- Build quantity: 300 a year.
- This bracket holds the mains inlet of a vacuum pump under the pump's exhaust pipe and connects the earth wire to the pump's body.
- Datum: the inlet's centre, on the upright face where its flange sits.
- Inlet: round flange, 76 mm across and 3 mm thick, on the side toward the pump. Three M4 × 8 screws sit on 34 mm radius, at 75°, 195° and 315°. The plug enters from the other side, into a 51 mm well.
- Pipe: stainless steel 304, 42.4 mm outside, 1.5 mm wall, under vacuum inside. It crosses above at right angles to the face, its underside 65.8 mm above the datum, where it just begins to curve upward.
- Earth: an M4 screw with ring lug, reachable beside the inlet's flange.
- Load: 100 N on the inlet when the plug is pushed in.
- Indoors; the pump's outside is painted.

Pushing the plug in bends the bracket about its joint with the pipe, and that sets the thickness. The top is cut to the pipe's radius and welded over a width of 27 mm. With 5 mm plate the stress there is 100 N × 71 mm / 112 mm³ = 63 MPa. With 3 mm it would be about 175 MPa, close to the roughly 205 MPa at which 304 yields.

Five millimetres also gives the M4 screws seven turns of thread: they are 8 mm long and the flange takes 3. No loose nuts are needed.

The material matches the pipe, so the weld joins like to like. The plate is flat and laser-cut, with threads added afterwards.

A 54 mm hole lets the plug reach the well and leaves 5 mm of metal to the screws. Below, the plate is 76 mm wide with square corners rounded to 5 mm. One corner reaches past the round flange and takes the earth screw. Its seat is masked when the bracket is painted, so the lug meets bare metal.

The model, in OpenSCAD:

```openscad
// Power bracket, drawn lying flat with the datum at the origin: +Y is up on the pump,
// +Z points toward the pump, and the inlet's flange sits on the face at Z = 0.

$fn = 96;

FORE_Z = 168;
FORE_X = 270;
FORE_D = 42.4;
ELBOW_R = 76;
POWER_Z = 82;
BRACKET_X = 208;
BRACKET_T = 5;
BRACKET_W = 76;
BRACKET_SHOULDER = 46;
BRACKET_NECK = 24;
BRACKET_TOP = 72;
BRACKET_HOLE = 54;
POWER_SCREW_R = 34;
POWER_SCREW_TURN = 75;
EARTH_AT = [-31, -31];
eps = 0.01;

half = BRACKET_W / 2;
reach = BRACKET_X - FORE_X + ELBOW_R;
saddle = FORE_Z + ELBOW_R - sqrt(pow(ELBOW_R + FORE_D / 2, 2) - pow(reach, 2)) + FORE_D / 2 - POWER_Z;

module power_screws() {
    for (i = [0 : 2])
        rotate(POWER_SCREW_TURN + i * 120)
            translate([POWER_SCREW_R, 0])
                children();
}

// Rounded at the foot and the shoulders, sharp at the neck.
module outline() {
    hull() {
        offset(r = BRACKET_T) offset(delta = -BRACKET_T)
            polygon([[-half, -half], [half, -half], [half, BRACKET_SHOULDER], [BRACKET_NECK / 2, BRACKET_TOP],
                     [-BRACKET_NECK / 2, BRACKET_TOP], [-half, BRACKET_SHOULDER]]);
        polygon([[0, 0], [BRACKET_NECK / 2, BRACKET_TOP], [-BRACKET_NECK / 2, BRACKET_TOP]]);
    }
}

module screw_hole() {
    translate([0, 0, -BRACKET_T - eps])
        cylinder(h = BRACKET_T + 2 * eps, r = 4 / 2);
}

module bracket() {
    difference() {
        translate([0, 0, -BRACKET_T])
            linear_extrude(height = BRACKET_T)
                difference() {
                    outline();
                    translate([0, saddle]) circle(r = FORE_D / 2);
                    circle(r = BRACKET_HOLE / 2);
                }
        power_screws() screw_hole();
        translate(EARTH_AT) screw_hole();
    }
}

bracket();
```
